Melted paraffin at 50 to 75 °C leaves an aluminium tank through a fitting in its 1.9 mm floor, which also holds a filter that staff pull out by hand. Measured down from the floor's inner face, the fitting fills a 28 mm hole, receives the filter's 21.8 mm plug, 10.5 mm long, whose 2 mm O-ring sits 5.7 mm down in a groove of 18.8 mm diameter and whose 28 mm head rests at floor level, and ends 26 mm down in an M10 x 1 thread for a tube union with 7 mm of thread and a 14 mm hexagon. The joint with the tank must stay tight for good, the filter's pull is about 18 N by estimate, and the heater under the floor leaves a 42 mm opening; plan for 2,000 a year.

A permanent, tight joint to an aluminium tank suggests a weld, so the fitting is aluminium too: 6061, turned from bar. A 28 mm spigot, 1.9 mm high, centres it in the hole and ends flush with the floor. Below it a 34 mm flange takes the weld all round and stays 4 mm inside the heater's opening. The flange is only 3.1 mm thick, so it heats up more nearly with the thin floor.

- **Filter seat.** The bore is 22 mm, which squeezes the O-ring from 2 to (22 - 18.8) / 2 = 1.6 mm. It is 12 mm deep, so the plug's end stays 1.5 mm clear and the head alone sets the height.
- **Lead-in.** The mouth opens to 23.2 mm. The ring measures 18.8 + 4 = 22.8 mm on the filter, so it enters without being pinched.
- **Lower end.** It tapers to 18 mm, which still backs the union's hexagon, 16.2 mm over its corners, and leaves 4 mm of wall round the thread.

The model, in FreeCAD:

```python
"""Tank outlet."""

import FreeCAD as App
import Part
from FreeCAD import Vector

UP = Vector(0, 0, 1)
DOWN = Vector(0, 0, -1)
TANK = dict(size=(456, 128, 84), corner=28, floor=10, t=1.9, flange=(513, 154, 6))  # 4.8 L to the rim
PORT_THREAD = (10, 1)
OUTLET_L = 26
FILTER_D = 28
FILTER_SEAT = (22, 12)
SEAT_LEAD = (1.2, 1.5)


def turned(corners):
    """An outline of (diameter, z), revolved about z."""
    points = [Vector(d / 2, 0, z) for d, z in corners]
    face = Part.Face(Part.makePolygon(points + points[:1]))
    return face.revolve(Vector(0, 0, 0), UP, 360)


OUTLET = [(FILTER_D, 0), (FILTER_D, -TANK["t"]), (34, -TANK["t"]), (34, -5), (FILTER_D, -5), (FILTER_D, -15), (18, -20), (18, -OUTLET_L)]

part = turned([(0, 0), *OUTLET, (0, -OUTLET_L)])
part = part.cut(Part.makeCylinder(FILTER_SEAT[0] / 2, FILTER_SEAT[1], Vector(0, 0, 0), DOWN))
part = part.cut(turned([(0, 0), (FILTER_SEAT[0] + SEAT_LEAD[0], 0), (FILTER_SEAT[0], -SEAT_LEAD[1]), (0, -SEAT_LEAD[1])]))
part = part.cut(Part.makeCylinder(PORT_THREAD[0] / 2, OUTLET_L - FILTER_SEAT[1], Vector(0, 0, -OUTLET_L), UP))

result = part.removeSplitter()
Part.show(result)
```
